A pool robot rolls on its brushes: they carry it, drive it and scrub tiles, concrete or liner. This is the soft cover of one roller.

Lengths are measured along the roller from the robot's middle.

- Axis 47.5 mm above the ground.
- Roller tube: 58 mm diameter, free from 5 to 160 mm, with a 66 mm flange at the inner end.
- Along one side of the tube: a ridge 1.2 mm high, 4.8 mm wide at its foot and 1 mm at its crest, up to 149.5 mm. Opposite: ten studs, 2 mm round the tube by 6 mm along it, at 15.5 mm pitch, first at 12.75. Their heads overhang by 0.8 mm, 2.5 mm above the tube.
- A foam ring for grip, 95 mm outside and 3 mm thick, sits from 106 to 133 mm and must not slip along.
- Torque, either way, if the other roller spins free: 3 N m rated, 6 N m when the drive stalls. Weight: 85 N, when the full robot is set down on one pair of rollers first.
- Replaced by hand once the roller is out.
- Chlorinated water, 5 to 35 °C.
- 60,000 a year.

It has to grip like a tyre, scrub like a brush and come off by hand. A moulded TPE sleeve does all three.

The sleeve has an open seam. It wraps round the tube, and fingers from its two edges button over the ten studs in turn. The bore is 57.4 mm on a 58 mm tube, so it sits stretched. At a stall the pull at the tube is 6 / 0.029 = 207 N, shared by the ridge in its groove and the studs.

Twenty-four fins reach 95 mm diameter. They thin from 2.0 to 1.2 mm, and slits 9 mm deep let short lengths bend separately over joints. Rows of tapered bristles between them end at 93 mm, just short of the fins, so the fins carry the robot in the water, where it weighs far less. They don't carry the 85 N of setting it down. A fin 16 mm high, 155 mm long and 1.6 mm thick on average has a second moment of 53 mm⁴; in a TPE of about 8 MPa it buckles at 20 × 8 × 53 / 16² = 33 N even if its tip doesn't slide, and only one or two fins stand on the ground. They fold until bristles and further fins share the load, and spring back when it is gone.

Notches 27 mm wide and 2 mm deep hold the foam ring lengthwise; the fins press 1 mm into it.

Four mould jaws draw out radially. Fins and bristles are not all in line with a jaw's travel, but they taper and are soft enough to slip out.

The model, in CadQuery:

```python
"""Brush. A soft sleeve with an open seam: it is wrapped round the tube and buttoned over its studs."""

import math
import cadquery as cq

DRAFT = 1.0
ROLLER_D = 95
TUBE_D = 58
TUBE_KEY = [(27.8, -4), (30.2, -0.5), (30.2, 0.5), (27.8, 4)]
BRUSH, SLEEVE_D, FINS, FIN_T = (5, 160), 63, 24, (2.0, 1.2)
SLIT, SLIT_FIRST, SLIT_PITCH, SLIT_DEPTH = 1.2, 18, 25, 9
BRISTLE_D, BRISTLE_R = (2.2, 1.3), 46.5  # a row between each two fins, but none over the seam; at most three to a slit
BRUSH_BORE = TUBE_D - 0.6
SEAM_GAP = 0.8
STUDS = 10
STUD = (2, 6)
FINGER = 2.3
RING = (106, 133)
RING_T = 2


def lean(height, draft=DRAFT):
    return abs(height) * math.tan(math.radians(draft))


def stud_places():
    pitch = (BRUSH[1] - BRUSH[0]) / STUDS
    return [BRUSH[0] + (k + 0.5) * pitch for k in range(STUDS)]


def slit_places():
    return [SLIT_FIRST + k * SLIT_PITCH for k in range(6)]


def brush_fin():
    """One fin along +x, with its slits and its notch for the climbing ring."""
    (start, end), root, tip = BRUSH, SLEEVE_D / 2 - 0.5, ROLLER_D / 2
    fin = (
        cq.Workplane("YZ", origin=(root, 0, (start + end) / 2))
        .rect(FIN_T[0], end - start)
        .workplane(offset=tip - root)
        .rect(FIN_T[1], end - start - 2 * lean(tip - root))
        .loft(ruled=True)
    )
    depth = SLIT_DEPTH + 1
    for z in slit_places():
        if not RING[0] < z < RING[1]:
            fin = fin.cut(
                cq.Workplane("YZ", origin=(tip - SLIT_DEPTH, 0, z))
                .rect(6, SLIT)
                .workplane(offset=depth)
                .rect(6 + 2 * lean(depth), SLIT + 2 * lean(depth))
                .loft(ruled=True)
            )
    notch = cq.Workplane("XY", origin=(tip - RING_T, 0, RING[0])).box(
        RING_T + 1, 4, RING[1] - RING[0], centered=(False, True, False)
    )
    return fin.cut(notch)


def brush_bristles():
    """One row along +x; none stands under the climbing ring."""
    root = SLEEVE_D / 2 - 0.5
    places = [z + k * SLIT_PITCH / 6 for z in slit_places() for k in (-1, 1, 3)]
    return cq.Compound.makeCompound(
        [
            cq.Solid.makeCone(
                BRISTLE_D[0] / 2, BRISTLE_D[1] / 2, BRISTLE_R - root, cq.Vector(root, 0, z), cq.Vector(1, 0, 0)
            )
            for z in places
            if not RING[0] - 2 < z < RING[1] + 2
        ]
    )


def brush_seam():
    """Along +x: the gap that winds between the fingers of the brush's two edges, and the fingers' slots."""
    start, end, pitch = BRUSH_BORE / 2 - 2, SLEEVE_D / 2, (BRUSH[1] - BRUSH[0]) / STUDS
    side = cq.Workplane("YZ", origin=(start, 0, 0))
    tips = (
        side.pushPoints([((-1) ** k * (FINGER + SEAM_GAP / 2), z) for k, z in enumerate(stud_places())])
        .rect(SEAM_GAP, pitch + SEAM_GAP)
        .extrude(end - start)
    )
    flanks = (
        cq.Workplane("YZ", origin=(start, 0, 0))
        .pushPoints([(0, z - pitch / 2) for z in stud_places()[1:]])
        .rect(2 * (FINGER + SEAM_GAP), SEAM_GAP)
        .extrude(end - start)
    )
    slots = (
        cq.Workplane("YZ", origin=(start, 0, 0))
        .pushPoints([(0, z) for z in stud_places()])
        .rect(*STUD)
        .extrude(end + 0.1 - start)
        .edges("|X")
        .fillet(STUD[0] / 2 - 0.1)
    )
    return tips.union(flanks).union(slots)


def brush_groove():
    return cq.Workplane("XY").polyline(TUBE_KEY).close().offset2D(0.05, "intersection").extrude(BRUSH[1] + 1)


start, end = BRUSH
fin = brush_fin().val()
bristles = brush_bristles()
fins = cq.Workplane("XY").polarArray(0, 180 / FINS, 360, FINS).eachpoint(lambda loc: fin.moved(loc))
rows = (
    cq.Workplane("XY")
    .polarArray(0, 360 / FINS, 360 - 2 * 360 / FINS, FINS - 1)
    .eachpoint(lambda loc: bristles.moved(loc))
)

result = (
    cq.Workplane("XY", origin=(0, 0, start))
    .circle(SLEEVE_D / 2)
    .circle(BRUSH_BORE / 2)
    .extrude(end - start)
    .cut(brush_seam())
    .cut(brush_groove().rotate((0, 0, 0), (0, 0, 1), 180))
    .union(fins, clean=False)
    .union(rows, clean=False)
)
```
